Design the holder that keeps the battery under a 60 g quadcopter and serves as its landing foot. Origin: centre of the frame's flat underside, z up, front toward −y, millimetres.

- Battery: soft pouch 40 long, 20 wide, 8 thick, 13 g, its long edges rounded 2.4. Its centre must sit at y = 4. Leads leave at the rear end, and the owner changes it from there.
- A stretched rubber band, 2.3 × 0.8 in section, runs lengthwise round holder and battery at z = −5.8 and pulls the battery forward with about 5 N. It must not touch the ground.
- M3 screws with 5.6 heads come up at (±15, 0) into the frame.
- The battery's connector hangs to z = −5, so the holder must reach lower.
- Hard landings press on it with 6 N.
- Air up to 40 °C, 250 pieces a year.

The battery goes in and out at the rear, so the carrier is a trough open to the rear and top, with the frame as its lid. Inside it measures 20.6 × 8.4 mm. A 1.2 mm floor puts the ground at z = −9.6, well below the connector. Landing force goes up the 1.2 mm sides straight into the frame, and the ears only hold the carrier on.

A nose 1.8 mm thick stops the battery at y = −16, which sets its centre at 4. The sides end at y = 19, so 5 mm of battery stands out for fingers and band. A groove 2.8 mm wide and 0.6 mm deep keeps the band in place on the nose, 2.6 mm above the ground.

It is printed in PETG, standing on the nose, so floor, sides and ears bend along their layers. The ears' flanks lean 45 degrees to print without support. Four side windows, 9 × 4 mm, save about 0.2 g.

The model, in build123d:

```python
"""Cell carrier. A trough under the frame, open to the rear: the cell slides in against its nose, and the craft lands on its floor."""

from math import cos, radians
from build123d import *

BED_CHAMFER = 0.4
POST_X = 15
SCREW_HOLE = 3.4  # clearance for M3
CELL_W, CELL_L, CELL_T = 20, 40, 8
CELL_Y = 4
CELL_HEAD_STEP = 0.5
CELL_END_ROUND = 1
CARRIER_ROOM = (CELL_W + 0.6, CELL_T + 0.4)
CARRIER_WALL, CARRIER_NOSE = 1.2, 1.8
CARRIER_W = CARRIER_ROOM[0] + 2 * CARRIER_WALL
CARRIER_FRONT, CARRIER_BACK = CELL_Y - CELL_L / 2 - CARRIER_NOSE, 19
CARRIER_CHINE, CARRIER_COVE = 2, 1.3  # its lower corners, outside and inside
CARRIER_LEAD_IN = 0.4
CARRIER_EAR_T, CARRIER_EAR_R = 1.6, 3.2
CARRIER_WINDOW, CARRIER_WINDOW_Y, CARRIER_WINDOW_Z = (9, 4), (-9.5, 10.5), -4.2
BAND_Z = -5.8
GROOVE_W, GROOVE_DEPTH = 2.8, 0.6  # for the band, across the nose
LIFT = CARRIER_ROOM[1] + CARRIER_WALL  # the craft lands on its carrier


def band_loop():
    """In plan, what the band runs round: the groove in the carrier's nose, its sides and the cell's head."""
    half = [(CARRIER_W / 2, CARRIER_FRONT + GROOVE_DEPTH), (CARRIER_W / 2, CARRIER_BACK), (CELL_W / 2 - CELL_HEAD_STEP, CELL_Y + CELL_L / 2)]
    with BuildSketch() as loop:
        Polygon(*half, *[(-x, y) for x, y in reversed(half)], align=None)
        fillet(loop.vertices().filter_by(lambda v: abs(v.Y - CARRIER_BACK) > 1), CELL_END_ROUND)
    return loop.sketch


from_top, length = (Align.CENTER, Align.MAX), CARRIER_BACK - CARRIER_FRONT
mouth, loop = Plane.XZ.offset(-CARRIER_BACK), band_loop()
reach = POST_X + CARRIER_EAR_R - CARRIER_W / 2  # of an ear; its flanks lean 45 degrees
ear = 2 * (reach * cos(radians(45)) + CARRIER_EAR_R)
with BuildPart() as carrier:
    with BuildSketch(mouth) as hull:
        Rectangle(CARRIER_W, LIFT, align=from_top)
        chamfer(hull.vertices().group_by(Axis.Y)[0], CARRIER_CHINE)
    extrude(amount=length)
    chamfer(carrier.edges().group_by(Axis.Y)[0], BED_CHAMFER)
    with BuildSketch():
        with PolarLocations(POST_X - reach, 2):
            RectangleRounded(ear, ear, CARRIER_EAR_R, rotation=45)
    extrude(amount=-CARRIER_EAR_T)
    with BuildSketch(mouth) as room:
        Rectangle(*CARRIER_ROOM, align=from_top)
        chamfer(room.vertices().group_by(Axis.Y)[0], CARRIER_COVE)
    extrude(amount=length - CARRIER_NOSE, mode=Mode.SUBTRACT)
    chamfer(carrier.edges().filter_by(Axis.Z).group_by(Axis.Y)[-1].sort_by(Axis.X)[1:3], CARRIER_LEAD_IN)
    with BuildSketch(Plane.YZ):
        with Locations(*[(y, CARRIER_WINDOW_Z) for y in CARRIER_WINDOW_Y]):
            RectangleRounded(*CARRIER_WINDOW, 1)
    extrude(amount=CARRIER_W, both=True, mode=Mode.SUBTRACT)
    with BuildSketch(Plane.XY.offset(BAND_Z)):
        with Locations((0, CARRIER_FRONT)):
            Rectangle(2 * CARRIER_W, 2 * CARRIER_NOSE)
        add(loop, mode=Mode.SUBTRACT)
    extrude(amount=GROOVE_W / 2, both=True, mode=Mode.SUBTRACT)
    with Locations((POST_X, 0), (-POST_X, 0)):
        Hole(SCREW_HOLE / 2)

result = carrier.part
```
